Each drive wheel of a small toy robot turns on a shaft, 200,000 a year in all. Along it, from the gearbox's inner face, lie a plastic bearing from 0 to 1.4 and another from 13 to 15, both bored 2.6. Between them a nylon sleeve, bored 2.43, is pressed on and must end at 12 exactly. A clutch spring, 6.2 outside and 5.2 inside, pushes outward at 12 with 5.9 N, in a housing about 8.3 wide there. Beyond the outer bearing a wheel hub bored 2.48 is pressed on from 15.5 to its blind floor at 20.6. The tyre's middle lies back at 13.6, where a leaning child puts 45 N on it. The clutch limits the torque to 28 mN m. Sleeve and wheel mustn't creep round.

Sleeve and spring both need a shoulder at 12. A retaining ring would want a groove and one more piece. At 200,000 a year it is cheaper to upset a collar from 2.5 mm wire in one blow, so the shaft is cold headed in soft C10C steel.

The collar is 6.4 across, enough to cover the spring and still clear of the housing. It is 0.8 thick and ends 0.2 short of the outer bearing, which limits the float.

Because the tyre stands over that bearing, the moment at the mouth of the wheel's hub is only 45 × 1.9 = 86 N mm, or 56 MPa in 2.5 mm. The shaft runs from -0.2 to 20.6, and its ends are tapered to enter the presses. Light knurls under sleeve and wheel carry the torque; the wheel's must stay below 2.6 so that it passes the outer bearing.

The model, in CadQuery:

```python
"""Axle. Knurled under the clutch sleeve and under the wheel; the knurls aren't drawn."""

import cadquery as cq

AXLE_D = 2.5
AXLE_Z = (-0.2, 20.6)
AXLE_COLLAR = (6.4, 12, 12.8)


def shaft_profile(d, ends, collar):
    r, (start, end), (across_collar, low, high) = d / 2, ends, collar
    rim = across_collar / 2
    return [(0, start), (r - 0.25, start), (r, start + 0.4), (r, low), (rim - 0.15, low), (rim, low + 0.15), (rim, high - 0.15), (rim - 0.15, high), (r, high), (r, end - 0.4), (r - 0.25, end), (0, end)]


AXLE_PROFILE = shaft_profile(AXLE_D, AXLE_Z, AXLE_COLLAR)

axle = cq.Workplane("XZ").polyline(AXLE_PROFILE).close().revolve(360, (0, 0, 0), (0, 1, 0))

result = axle
```
